- Four of these hold the two steel cutting plates of a pair of shears in their aluminium handles: 160,000 a year.
- Thread M5, through 5.2 mm holes in the plates.
- Two places: 3 mm plate, then 4.3 mm of aluminium, then a standard M5 nut 4.7 mm high. The screw must not stand out of the nut.
- Two places: 4 or 5 mm of plate, then threads tapped through 9 mm of aluminium.
- Room for the head: 5.6 mm round the axis and 4 mm in height. At one place walls on three sides leave no space for a spanner or a socket.
- Load: if the seats gave no help, up to 1,760 N across each screw.
- Users undo them in the field, with whatever common tool they have, after seasons of rain and sap.

One screw for all four places keeps tooling and spares simple, and the nutted joint sets its length: 3 + 4.3 + 4.7 = 12 mm, flush with the nut. In the tapped handle the same length still engages about 7 mm or more.

The head has a 9 mm hexagon for a spanner and a slot, 1.2 mm wide and 1.6 deep, for a screwdriver. The slot is what drives the screw between the walls. At 10.4 mm over the corners and 3.6 mm high, the head fits its room; the top is domed so it doesn't catch the hand.

Bolt steel 23MnB4, hardened to class 8.8, is ample: 1,760 N on a core of about 13 mm² is some 135 MPa in shear. The screw is cold headed, trimmed to the hexagon, slotted, thread rolled and blackened. The thread stops 0.8 mm short of the head, and a 0.6 mm chamfer helps it start.

Blackening alone hardly keeps off rust, and a dry steel thread can seize in wet aluminium or in its nut. So that users can undo the screw after seasons of rain, its thread is coated with waterproof grease before it is fitted, and needs it again each time it has been out. Grease also lowers the friction, so the tightening torque is to be set with greased screws.

The model, in CadQuery:

```python
"""Tang screw."""

import math

import cadquery as cq

THREAD = 5  # coated with waterproof grease before fitting
SCREW_L = 12
SCREW_AF, SCREW_DOME_D, SCREW_RIM, SCREW_HEAD_H, SCREW_CHAMFER = 9, 10.6, 2, 3.6, 0.6
SCREW_SLOT_W, SCREW_SLOT_DEPTH = 1.2, 1.6

top, rim = (0, SCREW_HEAD_H), (SCREW_DOME_D / 2, SCREW_RIM)
dome_h = SCREW_HEAD_H - SCREW_RIM
dome_r = (rim[0] ** 2 + dome_h**2) / (2 * dome_h)
half_angle = math.asin(rim[0] / dome_r) / 2
dome_mid = (
    dome_r * math.sin(half_angle),
    SCREW_HEAD_H - dome_r * (1 - math.cos(half_angle)),
)

screw = (
    cq.Workplane("XZ")
    .moveTo(*top)
    .lineTo(0, -SCREW_L)
    .lineTo(THREAD / 2 - SCREW_CHAMFER, -SCREW_L)
    .lineTo(THREAD / 2, -SCREW_L + SCREW_CHAMFER)
    .lineTo(THREAD / 2, 0)
    .lineTo(SCREW_DOME_D / 2, 0)
    .lineTo(*rim)
    .threePointArc(dome_mid, top)
    .close()
    .revolve(360, (0, 0, 0), (0, 1, 0))
)

hexagon = (
    cq.Workplane("XY")
    .polygon(6, SCREW_AF / math.cos(math.radians(30)))
    .extrude(SCREW_L, both=True)
    .rotate((0, 0, 0), (0, 0, 1), 30)
)
slot = cq.Workplane("XY", origin=(0, 0, SCREW_HEAD_H - SCREW_SLOT_DEPTH)).box(
    SCREW_DOME_D, SCREW_SLOT_W, SCREW_HEAD_H, centered=(True, True, False)
)

result = screw.intersect(hexagon).cut(slot)
```
